One air cylinder swings a whole row of bag-gripping fingers through this shaft. Along it from the middle, ball bearings with a 25 mm bore sit at ±136 mm, and two finger levers, 15.9 mm thick, at ±165 mm. The cylinder's arm sits at −39 mm and pushes with 1,870 N on a 107 mm lever, giving 200 N·m. Levers and arm have 25 mm bores and are fixed by 8 mm cross pins, all in one plane, which lies along the cylinder's push when the fingers are shut. There is room for 400 mm of length. It swings 50° at every bag, in dust, and 200 are needed a year.

The shaft must turn three pinned parts as one and bend little between its bearings. The bores set its diameter, so strength is a matter of material and of the pin holes.

The arm's push bends the shaft with 1,870 × 97 × 175 / 272 = 117 N·m. That peak falls on a pin hole, where the section modulus drops from 1,530 to about 700 mm³. The stress there is 167 MPa, with torsion on top. C45 steel covers this; plain mild steel would leave little for knocks.

It is turned to 24.97 mm, so that bearings and levers slide on by hand. A length of 360 mm lets it stand 7 mm proud of each outer lever. The ends have 1 mm chamfers to lead it into the bearings. The three 8 mm holes are drilled in one setting, which keeps both levers in line.

The part in build123d (millimetres):

```python
"""Finger shaft."""

import math
from build123d import *

SHAFT_D = 25
SHAFT_L = 360
LEVER_AT = 165
CYLINDER_AT = -39
CUT = Mode.SUBTRACT


def outline(*points):
    """A face, drawn anticlockwise. (x, y) is a corner, (x, y, r) a rounded one, (x, y, -c) a chamfered one; (x, y, r, True) wraps round a circle."""
    spots = [Vector(p[0], p[1]) for p in points]
    wraps = [p[2] if len(p) > 3 else 0 for p in points]
    headings = []
    for k, a in enumerate(spots):
        span = spots[(k + 1) % len(spots)] - a
        headings.append(math.atan2(span.Y, span.X) + math.asin((wraps[k] - wraps[(k + 1) % len(spots)]) / span.length))
    ends, edges = [], []
    for k, p in enumerate(points):
        before, after = (Vector(math.cos(h), math.sin(h)) for h in (headings[k - 1], headings[k]))
        size = p[2] if len(p) > 2 else 0
        if wraps[k]:
            a, b = (spots[k] + Vector(way.Y, -way.X) * size for way in (before, after))
        else:
            back = size * math.tan(math.radians(before.get_angle(after)) / 2) if size > 0 else -size
            a, b = spots[k] - before * back, spots[k] + after * back
        ends.append((a, b, before, size))
    for k, (a, b, before, size) in enumerate(ends):
        if size:
            edges.append(Edge.make_tangent_arc(a, before, b) if size > 0 else Edge.make_line(a, b))
        if (ends[(k + 1) % len(ends)][0] - b).length > 1e-6:
            edges.append(Edge.make_line(b, ends[(k + 1) % len(ends)][0]))
    return Face(Wire(edges))


def disc(radius, at=(0, 0)):
    return Pos(*at) * Face(Wire.make_circle(radius))


def prism(face, z0, z1):
    return Solid.extrude(Pos(0, 0, z0) * face, (0, 0, z1 - z0))


def turned(*points):
    """Feature: a profile of (radius, z) revolved about Z."""
    revolve(Plane.XZ * outline(*points), Axis.Z)


def drilled(diameter, depth, above=0):
    """Feature: a plain hole down from the current locations."""
    add(prism(disc(diameter / 2), -depth, above), mode=CUT)


def facing(origin, way, across=(0, 0, 1)):
    """A face at origin that looks along way; its x runs along across."""
    return Location(Plane(origin, x_dir=across, z_dir=way))


FIT = 0.015  # off the radius of what slides into a bore

r = SHAFT_D / 2 - FIT
with BuildPart() as shaft:
    turned((0, -SHAFT_L / 2), (r, -SHAFT_L / 2, -1), (r, SHAFT_L / 2, -1), (0, SHAFT_L / 2))
    with Locations(*[facing((0, r, z), (0, 1, 0)) for z in (-LEVER_AT, CYLINDER_AT, LEVER_AT)]):
        drilled(8, SHAFT_D, 1)

result = shaft.part
```
